Design a loose cover for an open, unpressurised water tank. It keeps dust out, is lifted off by hand for the yearly refill, and goes back without tools. Two strips of foam tape hold it down.

The tank's rim is round, 492 mm outside; its top is the datum plane. The cover rests there and must not slide off when the machine is rolled. Two steel uprights beside the tank end 70 mm below the datum, and a cabinet wall stands 281 mm from the tank's axis. The cover must lift 150 mm straight up.

Somebody will lean a hand on the middle: allow 100 N. The water is cold, 9 to 25 °C, and may hold glycol. We build 400 machines a year, each with one.

At 400 a year an injection mould of this size would be hard to pay back, so the lid is thermoformed from 3 mm ABS over one simple tool.

It is 505 mm across. A skirt reaches 24 mm below the rim's top and keeps the lid in place, with 2 to 3.5 mm of play round the rim, so it drops on easily. The skirt leans out by 1.5 mm over its height, to leave the tool. It ends well above the uprights and 29 mm from the wall.

A flat 3 mm disc on that rim would sink by about a centimetre under a 100 N hand. I therefore form a hollow cross into the top, 460 mm long, 40 mm wide and 13 mm high. It adds depth without adding sheet. Its sides slope by 25 degrees and its edges are rounded, so the sheet isn't drawn thin and releases from the tool.

CAD program (build123d, mm):

```python
"""Tank lid. Formed from sheet, with a hollow cross rib; z = 0 lies on the tank's rim."""

import math
from build123d import *

UP = (0, 0, 1)
CUT = Mode.SUBTRACT
LID_R = 250
LID_T = 3
LID_SKIRT = 27
RIB_L = 460
RIB_W = 40
RIB_H = 13
RIB_DRAFT = 25


def outline(*points):
    """A closed outline through (x, y) or (x, y, corner radius)."""
    with BuildSketch() as sketch:
        with BuildLine():
            Polyline(*[p[:2] for p in points], close=True)
        make_face()
        for p in points:
            if len(p) > 2:
                fillet(sketch.vertices().sort_by_distance((*p[:2], 0))[0], p[2])
    return sketch.sketch


def turned(*profile, plane=Plane.XY, mode=Mode.ADD):
    """Revolves (radius, height) or (radius, height, corner radius) about the plane's normal."""
    revolve(plane.location * (Plane.XZ * outline(*profile)), Axis(plane.origin, plane.z_dir), mode=mode)


def spot(place, *point):
    return tuple((place * Pos(*point)).position)


def lid_form(inset):
    """All that lies under the lid's outer skin, or under its inner one."""
    top, foot, less = LID_T - inset, LID_T - LID_SKIRT, inset * math.tan(math.radians(45 - RIB_DRAFT / 2))
    end, side = RIB_L / 2 - less, RIB_W / 2 - less
    arm = [(end, -side, 12 - less), (end, side, 12 - less), (side, side, 6 + less)]
    with BuildPart() as p:
        turned((0, foot), (LID_R + 2.5 - inset, foot), (LID_R + 1 - inset, top, 2 * LID_T - inset), (0, top))
        extrude(Plane.XY.offset(top) * outline(*[(*spot(Rot(0, 0, a), x, y)[:2], r) for a in range(0, 360, 90) for x, y, r in arm]), RIB_H, dir=UP, taper=RIB_DRAFT)
        deck = p.faces().filter_by(Plane.XY).sort_by(Axis.Z)[-2]
        fillet(deck.inner_wires()[0].edges(), LID_T + inset)
        fillet(p.faces().sort_by(Axis.Z)[-1].edges(), 2 * LID_T - inset)
    return p.part


with BuildPart() as p:
    add(lid_form(0))
    add(lid_form(LID_T), mode=CUT)

result = p.part
```
